This is the motor side of a pool cleaner's gearbox case, 200,000 a year; it meets the front shell 13.6 mm from the motor's face, on an outline arched at 20.5 mm radius about the output axis and flat 34 mm below it. From that axis (x, y in mm) it locates the motor's 8.2 mm pilot at (4, -8.8), with M2.5 holes 8.5 either side, 3 mm gear pins at (7.93, -20.40) and (-6.11, -16.77), and an 8 × 4 mm bush at (0, 0), while 2.5 mm screws pass at (12.59, 12.16), (-17.46, 1.22) and (±17.7, -31.2), and the front shell's 2.5 mm dowels enter at (-7.94, 15.59) and (0, -31.2). The bush sees 120 N and the second pin 80 N near 80 °C, and cradle grooves 4 mm wide steady both sides 27.8 mm below the axis. Measured from the motor's face, the bush starts at 4.2 mm, the first pin's gear at 4.8 mm and the second pin's at 9.9 mm, and the dowels' tips reach down to 3.6 mm; a 0.5 mm shim lies on the bush, and another between the second pin's boss and its gear.

Everything here hangs on the positions of four axes, so one moulding should hold them all. I use PBT-GF30, which barely swells with moisture, parted at the seam with 1° of draft. Walls are 2 mm and the floor 2.2 mm.

Each pin and the bush stand in a boss on the floor, and low ribs, 1.2 mm wide, tie the bosses to the walls against the side loads. The motor's pilot and the bush sit in bores 0.1 mm oversize with eight crush ribs, which centre them without play and with little hoop stress. A pocket under the bush holds grease.

Of the two dowel holes the upper is round and the lower is 0.4 mm longer toward it, so unequal shrinkage of the shells can't jam them. Each side carries a wedge that rises to 1.7 mm at the seam for the cradle's groove.

CAD program (CadQuery, mm):

```python
"""Rear shell."""

from math import acos, atan2, cos, degrees, hypot, radians, sin, tan
import cadquery as cq

CASE_R = 20.5  # radius of the arch, and half the width
CASE_DROP = 34  # output axis to the flat base
CORNER_R = 2.8
SEAM = 13.6
DRAFT, BORE_DRAFT = 1, 0.6
EDGE_R = 0.3
WALL, FLOOR, FLOOR_R = 2, 2.2, 0.5
BOSS_R = 2.5  # screw and dowel bosses
BOLT_R = 17.5
SCREW_ANGLES, DOWEL_ANGLE = (44, 176), 117
SCREW_HOLE = 2.7
DOWEL_D, DOWEL_L, DOWEL_DEPTH, DOWEL_CORE_D = 2.5, 16, 6, 1.7  # as the case closes, the dowels enter before any pin, tooth or journal
DOWEL_FIT, DOWEL_FUNNEL = 6.6, 4  # a dowel's hole in the rear shell is straight for this length, then widens to the seam at this angle
DOWEL_SLOT = 0.4  # the lower dowel's hole is this much longer toward the upper one, for unequal shrinkage
FIN_Y, FIN_R = -27.8, 0.5  # wedge that seats the case in its cradle
FIN_ROWS = ((1.2, -0.05, 1.2, 0.9), (6, 0.9, 3.3, 1.8), (SEAM, 1.7, 4.2, 2.2))  # z, rise, width of the foot and of the top
RIB_T, RIB_H = 1.2, 1.5
LEAD_IN, PIN_ROOM = 0.3, 0.8  # chamfer of a bore's mouth, and room beyond the end of a stock pin (ISO 8734, ISO 2338), which may be 0.5 too long
PIN_GRIP = 0.025
CRUSH_RIBS, CRUSH_R, CRUSH_GRIP, CRUSH_ROOM = 8, 0.6, 0.09, 0.1  # ribs that centre and grip a round part in a moulded or sintered bore with little hoop stress
JOURNAL_D = 4
OUT_BUSH_D, OUT_BUSH_L, OUT_BUSH_Z, OUT_BOSS_D = 8, 4, 4.2, 11.2
SHIM_T = 0.5
END_PLAY = 0.2
RUN_PLAY = 0.04
SHIM_ROOM = 0.2
BUSH_OVER = 0.02  # sintered bushes are sold this much oversize (r6), for an H7 seat; a sizing mandrel presses them in
STAGE_1, STAGE_2, STAGE_3 = (0.4, 12, 49), (0.5, 11, 47), (0.7, 11, 40)
WARM_ROOM = 0.05  # added to the first stage's centres, for the acetal wheel's growth
MOTOR_AT, PIN_B_ANGLE = (4, -8.8), 250
WHEEL_1_Z = 4.8
WHEEL_2_Z = 9.9
PIN_A_Z = 1.1
PIN_B_Z = 2
PIN_D, PIN_BOSS_D = 3, 6.2
PILOT_D = 8.2
PILOT_BEND = 0.6
MOUNT_PITCH = 17
MOUNT_HOLE = 2.9


def polar(r, angle, about=(0, 0)):
    return about[0] + r * cos(radians(angle)), about[1] + r * sin(radians(angle))


def heading(a, b):
    return degrees(atan2(b[1] - a[1], b[0] - a[0]))


def apart(a, b):
    return hypot(b[0] - a[0], b[1] - a[1])


def centres(stage):
    return stage[0] * (stage[1] + stage[2]) / 2


SLOPE = tan(radians(DRAFT))
OUT_AT = (0, 0)
PIN_B_AT = polar(centres(STAGE_3), PIN_B_ANGLE)
SPAN = apart(PIN_B_AT, MOTOR_AT)
SPREAD = degrees(acos((centres(STAGE_2) ** 2 + SPAN**2 - (centres(STAGE_1) + WARM_ROOM) ** 2) / (2 * centres(STAGE_2) * SPAN)))
PIN_A_AT = polar(centres(STAGE_2), heading(PIN_B_AT, MOTOR_AT) - SPREAD, PIN_B_AT)
LOW_Y = CORNER_R - CASE_DROP
SCREWS_AT = [*(polar(BOLT_R, a) for a in SCREW_ANGLES), (CORNER_R - CASE_R, LOW_Y), (CASE_R - CORNER_R, LOW_Y)]
DOWELS_AT = [polar(BOLT_R, DOWEL_ANGLE), (0, LOW_Y)]
MOUNTS_AT = [polar(MOUNT_PITCH / 2, a, MOTOR_AT) for a in (0, 180)]
DOWEL_Z = SEAM + DOWEL_DEPTH - DOWEL_L


def case_outline(inset=0):
    r, base = CASE_R - inset, inset - CASE_DROP
    return (
        cq.Sketch()
        .segment((-r, 0), (-r, base))
        .segment((-r, base), (r, base))
        .segment((r, base), (r, 0))
        .arc((r, 0), (0, r), (-r, 0))
        .assemble()
        .vertices("<Y")
        .fillet(CORNER_R - inset)
        .reset()
    )


def gear_room(floor):
    """The inside of the shell from the seam to its floor, round the screw and dowel bosses."""
    bosses = SCREWS_AT + DOWELS_AT
    outline = (
        case_outline(WALL)
        .push(bosses)
        .circle(BOSS_R, mode="s")
        .reset()
        .clean()
        .vertices()
        .filter(lambda v: any(abs(apart((v.X, v.Y), at) - BOSS_R) < 1e-4 for at in bosses))
        .fillet(1)
        .reset()
    )
    return (
        cq.Workplane(origin=(0, 0, SEAM))
        .placeSketch(outline)
        .extrude(floor - SEAM, taper=DRAFT)
        .faces("<Z")
        .edges()
        .fillet(FLOOR_R)
    )


def mouth(d, z, way, size=LEAD_IN):
    """The lead-in of a bore that opens at z toward way (+1 or -1)."""
    cone = cq.Solid.makeCone(d / 2 + size, d / 2 - 0.1, size + 0.1, cq.Vector(0, 0, z), cq.Vector(0, 0, -way))
    return cq.Workplane(obj=cone)


def ribbed_seat(d, z, length, grip=CRUSH_GRIP, ribs=CRUSH_RIBS, rib_r=CRUSH_R, lead_in=LEAD_IN):
    """A bore with crush ribs and a lead-in. From its floor at z it opens upward, or downward if length is negative."""
    plane = cq.Workplane(origin=(0, 0, z))
    crush_ribs = plane.polarArray((d - grip) / 2 + rib_r, 0, 360, ribs).circle(rib_r).extrude(length)
    return (
        cq.Workplane(origin=(0, 0, z))
        .circle((d + CRUSH_ROOM) / 2)
        .extrude(length)
        .cut(crush_ribs)
        .union(mouth(d, z + length, 1 if length > 0 else -1, lead_in))
    )


def to_wall(at, angle):
    """The length of a rib from a boss to the middle of a side wall, the base or the arch."""
    return {0: CASE_R - at[0], 180: CASE_R + at[0], 270: CASE_DROP + at[1]}.get(angle, CASE_R) - WALL / 2


def dowel_hole(stretch):
    """A dowel's hole in the rear shell, drawn out along x by stretch, and the vent behind it."""
    d, floor = DOWEL_D + RUN_PLAY, DOWEL_Z - PIN_ROOM

    def outline(z):
        plane = cq.Workplane(origin=(0, 0, z))
        return plane.slot2D(stretch + d, d) if stretch else plane.circle(d / 2)

    return (
        outline(floor)
        .extrude(DOWEL_FIT)
        .union(outline(floor + DOWEL_FIT).extrude(SEAM - floor - DOWEL_FIT, taper=-DOWEL_FUNNEL))
        .union(cq.Workplane(obj=cq.Solid.makeCone(DOWEL_D / 2, DOWEL_CORE_D / 2, floor)))
    )


boss_a, boss_b, boss_out = WHEEL_1_Z - END_PLAY, WHEEL_2_Z - END_PLAY - SHIM_T, OUT_BUSH_Z + OUT_BUSH_L + SHIM_T

shell = (
    cq.Workplane(origin=(0, 0, SEAM))
    .placeSketch(case_outline())
    .extrude(-SEAM, taper=DRAFT)
    .faces("<Z")
    .edges()
    .fillet(EDGE_R)
)

for side in (-1, 1):
    rows = []
    for z, rise, foot, top in FIN_ROWS:
        x = side * (CASE_R - SLOPE * (SEAM - z))
        corners = [(-0.4, -foot), (rise, -top), (rise, top), (-0.4, foot)]
        row = cq.Wire.makePolygon([cq.Vector(x + side * out, FIN_Y + width / 2, z) for out, width in corners], close=True)
        tips = [v for v in row.Vertices() if abs(v.X - x - side * rise) < 1e-4]
        rows.append(row.fillet2D(FIN_R * top / FIN_ROWS[-1][3], tips))
    shell = shell.union(cq.Workplane(obj=cq.Solid.makeLoft(rows)))

shell = shell.cut(gear_room(FLOOR))

for at, d, top, ribs in (
    (PIN_A_AT, PIN_BOSS_D, boss_a, (0, 270)),
    (PIN_B_AT, PIN_BOSS_D, boss_b, (180, 270)),
    (OUT_AT, OUT_BOSS_D, boss_out, (0, 90, 150)),
):
    boss = cq.Workplane(origin=(*at, FLOOR)).circle(d / 2 + SLOPE * (top - FLOOR)).extrude(top - FLOOR, taper=DRAFT)
    shell = shell.union(boss)
    for angle in ribs:  # low ribs tie each boss to the wall
        rib = (
            cq.Workplane()
            .box(to_wall(at, angle), RIB_T, RIB_H, centered=(False, True, False))
            .rotate((0, 0, 0), (0, 0, 1), angle)
            .translate((*at, FLOOR))
        )
        shell = shell.union(rib)

for at, z, top in ((PIN_A_AT, PIN_A_Z, boss_a), (PIN_B_AT, PIN_B_Z - PIN_ROOM, boss_b)):
    shell = shell.cut(cq.Workplane(origin=(*at, z)).circle((PIN_D - PIN_GRIP) / 2).extrude(top))
    shell = shell.cut(mouth(PIN_D - PIN_GRIP, top, 1).translate((*at, 0)))

shell = shell.cut(ribbed_seat(OUT_BUSH_D + BUSH_OVER, OUT_BUSH_Z, OUT_BUSH_L, lead_in=(SHIM_ROOM - BUSH_OVER) / 2))
# holds the shim in line with the bush
shell = shell.cut(cq.Workplane(origin=(0, 0, boss_out)).circle((OUT_BUSH_D + SHIM_ROOM) / 2).extrude(-SHIM_T))
# grease pocket
shell = shell.cut(cq.Workplane(origin=(0, 0, OUT_BUSH_Z)).circle(JOURNAL_D / 2 + 0.8).extrude(FLOOR - OUT_BUSH_Z))

# centres the motor without play
shell = shell.cut(ribbed_seat(PILOT_D, FLOOR, -FLOOR, lead_in=PILOT_BEND).translate((*MOTOR_AT, 0)))
shell = shell.cut(
    cq.Workplane(origin=(*MOTOR_AT, FLOOR)).circle((PILOT_D + CRUSH_ROOM) / 2 + 0.05).extrude(boss_out, taper=-DRAFT)
)
shell = shell.cut(cq.Workplane().pushPoints(MOUNTS_AT).circle(MOUNT_HOLE / 2).extrude(FLOOR))
shell = shell.cut(cq.Workplane().pushPoints(SCREWS_AT).circle(SCREW_HOLE / 2).extrude(SEAM, taper=-BORE_DRAFT))

for at, stretch in zip(DOWELS_AT, (0, DOWEL_SLOT)):
    shell = shell.cut(dowel_hole(stretch).rotate((0, 0, 0), (0, 0, 1), heading(*DOWELS_AT)).translate((*at, 0)))

result = shell
```
